This part is the backbone of a turbomolecular pump's rotor: it joins shaft, blade discs and bearing magnets, and drags gas along a smooth drum. 48,000 rpm, up to 120 °C, vacuum, 600 a year.

Datum is the shaft's shoulder, 22 mm across. Upward from there:
- shaft seat, 18.04 mm diameter, 65 mm long
- seven discs with 40 mm bores, stacked from 7 to 86 mm
- three brittle ring magnets, 34 x 28 x 4 mm, from 69 mm, with a 3 mm keeper ring on top; they must stay in compression at speed
- inside them a fixed 27 mm pin, reaching 3.3 mm below the magnets

Downward, the drum runs between a fixed sleeve of 95 mm bore and a fixed column, 90.4 mm across, whose top is 3 mm below datum. The floor is at 67 mm. Unpowered, the rotor may drop 0.27 mm sideways, by estimate, without touching. It must allow fine balancing.

Shaft, discs and magnets are all centred by this piece, so drum, hub and magnet cup are turned from one bar, bore and outside in one chucking to run true. The drum's wall sees about 2,810 x 236² = 157 MPa from its own speed, which calls for 7075. The bar is bought in temper T7351, as T6 can crack under lasting shrink tension.

The drum is 94 mm outside and 91 mm inside, and hangs 63 mm down from a 4 mm web. Its gaps are 0.5 mm outside and 0.3 mm inside. The inner one can be smaller because speed and heat widen the drum away from the column; a cold drop of 0.27 mm nearly uses it up.

The 18 mm bore is 0.04 mm tight on the shaft over 65 mm. The hub is 40.07 mm, 0.07 mm tight in the discs. The cup's bore is 33.93 mm and squeezes the magnets. A 4 mm well below them clears the fixed pin. Six M3 holes in its floor take grub screws for balancing.

CAD program (FreeCAD, mm):

```python
"""Drag drum. Its long hub carries all the discs, and ends in a cup that keeps the ring magnets in compression at full speed."""

import FreeCAD as App
import Part
from FreeCAD import Vector
from math import cos, radians, sin, tan

M3 = (3, 0.5)
SHRINK = 0.035
EDGE = 0.5
FOOT_H = 14
BASE_H = 54
COVER_H = 5
SPIGOT_H = 4
BASE_Z = FOOT_H + COVER_H
MIDDLE_Z = BASE_Z + BASE_H
DECK_Z = MIDDLE_Z + SPIGOT_H
HUB_R = 24
SEAT_R = 9
CUP_R = 20
DISCS = {  # pitch, blade root, blade height, angle, thickness, count
    "inlet": (15, 25, 8, 35, 0.9, 16),
    "middle": (11, 28, 5, 30, 0.9, 24),
    "outlet": (8, 38, 3, 20, 0.8, 32)}
ROWS = ["outlet"] * 2 + ["middle"] * 3 + ["inlet"] * 2
DRAG_H = 77
DRUM_R, DRUM_BORE, DRUM_DEEP, DRUM_WEB, HUB_H = 47, 45.5, 63, 4, 7
BALANCE_TAP = 6
ROW_Z = [DECK_Z + DRAG_H]
for row in ROWS:
    ROW_Z.append(ROW_Z[-1] + DISCS[row][0])
HUB_Z = ROW_Z[0] - HUB_H
ROTOR_MAGNET = (14, 17, 4)
RINGS = 3
KEEPER_H = 3
CUP_WELL = 4
RINGS_H = RINGS * ROTOR_MAGNET[2]
SPIDER_Z = ROW_Z[-1] - 1
RINGS_Z = SPIDER_Z - 1 - KEEPER_H - RINGS_H
DOWN = Vector(0, 0, -1)


def around(r, angles):
    return [Vector(r * sin(radians(a)), -r * cos(radians(a)), 0) for a in angles]


UPPER_BALANCE = around(12, range(30, 360, 60))


def turned(*points):
    """Revolves a section of (r, z) points about z; a third number chamfers that corner."""
    corners = [Vector(p[0], 0, p[1]) for p in points]
    section = []
    for i, corner in enumerate(corners):
        if len(points[i]) == 3:
            size = points[i][2]
            for neighbour in (corners[i - 1], corners[(i + 1) % len(corners)]):
                section.append(corner + (neighbour - corner).normalize() * size)
        else:
            section.append(corner)
    face = Part.Face(Part.makePolygon(section + section[:1]))
    return face.revolve(Vector(0, 0, 0), Vector(0, 0, 1), 360)


def bored(d, depth):
    return Part.makeCylinder(d / 2, depth, Vector(0, 0, 0), DOWN)


def drilled(d, depth):
    """A blind hole with the point of a 118 degree drill."""
    point = Part.makeCone(d / 2, 0, d / 2 / tan(radians(59)), Vector(0, 0, -depth), DOWN)
    return bored(d, depth).fuse(point)


def core_hole(thread, depth):
    """Tap drill, and how deep it goes for a thread of that depth."""
    return round(thread[0] - thread[1], 1), depth + 3 * thread[1]


def tapped(thread, depth):
    return bored(thread[0], depth).fuse(drilled(*core_hole(thread, depth)))


seat, inner, outer = CUP_R + SHRINK, ROTOR_MAGNET[0], ROTOR_MAGNET[1] - SHRINK
ledge = RINGS_Z - HUB_Z
floor, top = ledge - CUP_WELL, ledge + RINGS_H + KEEPER_H
drum = turned((SEAT_R, 0, 1), (DRUM_BORE, 0, 2), (DRUM_BORE, -DRUM_DEEP, 0.3), (DRUM_R, -DRUM_DEEP, 0.3),
              (DRUM_R, DRUM_WEB, EDGE), (HUB_R, DRUM_WEB, 1), (HUB_R, HUB_H), (seat, HUB_H), (seat, top, 1),
              (outer, top, EDGE), (outer, ledge), (inner, ledge), (inner, floor), (SEAT_R, floor))
for at in UPPER_BALANCE:
    drum = drum.cut(tapped(M3, BALANCE_TAP).translated(at + Vector(0, 0, floor)))

result = drum
Part.show(result)
```
